A tweeter must stand still in the middle of a moving woofer cone. Design its support, measured forward from the front face of the woofer's steel pole.

The pole is 24.9 mm across, with a central M4 thread 9 mm deep and a 3.5 mm lead hole 6.8 mm off centre. The tweeter is 32 mm across, 8 mm deep and weighs 28 g; its back sits 33 mm forward, with two solder tags behind it. The coil's former, 25.5 mm inside, surrounds the support up to 16 mm forward at rest and moves up to 6 mm either way. A cloth seal needs a sloping land that faces the pole, from 13.5 to 16.5 mm radius, running from about 25.5 to 29 mm forward. Expect warmth from the coil. 20,000 a year.

The coil moves round the stem, so the stem must be slim and stable when warm. I mould it in glass-filled nylon. It is 23.5 mm across at the pole and widens with 1° of draft, which still leaves about 0.6 mm a side to the former at full outward travel.

At 24 mm the stem flares into a cup. The back of the flare is the sloping land for the seal. The cup's bore is 32.2 mm, with a 2 mm ledge under the tweeter at 33 mm, and its rim ends level with the tweeter's front at 41 mm.

The inside is hollow with walls of about 2 mm and widens all the way to the cup, so it leaves a plain two-part mould. It starts to flare 1 mm before the outside does, so the wall thins to 1.2 mm at the corner where the stem meets the flare; that still carries a 28 g tweeter with ease. It also gives the tags and leads their room. The floor is 3 mm thick, so an M4 x 10 screw has 7 mm in the pole. A 3.5 mm hole continues the pole's lead hole.

The model, in CadQuery:

```python
"""Tweeter post. z = 0 stands on the pole; the cup opens toward -z."""

import math
import cadquery as cq

DRAFT = 1
WIRE_HOLE = 3.5
WIRE_X = 6.8
GLUE_PLAY = 0.1
POST_D, POST_WALL, POST_FLOOR, POST_STEM, POST_FLARE, POST_H, POST_HOLE = 23.5, 2, 3, 24, 7, 41, 4.3
TWEETER_D = 32
TWEETER_H = 8
LEDGE = 2
STEM_R, TWEETER_SEAT_R = POST_D / 2 + POST_STEM * math.tan(math.radians(DRAFT)), TWEETER_D / 2 + GLUE_PLAY


def tan(degrees):
    return math.tan(math.radians(degrees))


lean, seat_r, seat_z, flare_z = tan(DRAFT), TWEETER_SEAT_R, TWEETER_H - POST_H, -POST_STEM - POST_FLARE
post = (
    cq.Workplane("XZ")
    .polyline([
        (0, 0), (POST_D / 2, 0), (STEM_R, -POST_STEM), (seat_r + POST_WALL, flare_z),
        (seat_r + POST_WALL + (POST_H + flare_z) * lean, -POST_H), (seat_r + TWEETER_H * lean, -POST_H), (seat_r, seat_z),
        (seat_r - LEDGE, seat_z), (seat_r - LEDGE - 0.1, flare_z + 1.5), (STEM_R - POST_WALL, 1 - POST_STEM),
        (POST_D / 2 - POST_WALL, -POST_FLOOR), (0, -POST_FLOOR),
    ])
    .close()
    .revolve(360, (0, 0, 0), (0, 1, 0))
    .copyWorkplane(cq.Workplane("XY"))
    .pushPoints([(0, 0)])
    .hole(POST_HOLE)
    .pushPoints([(WIRE_X, 0)])
    .hole(WIRE_HOLE)
)

result = post
```
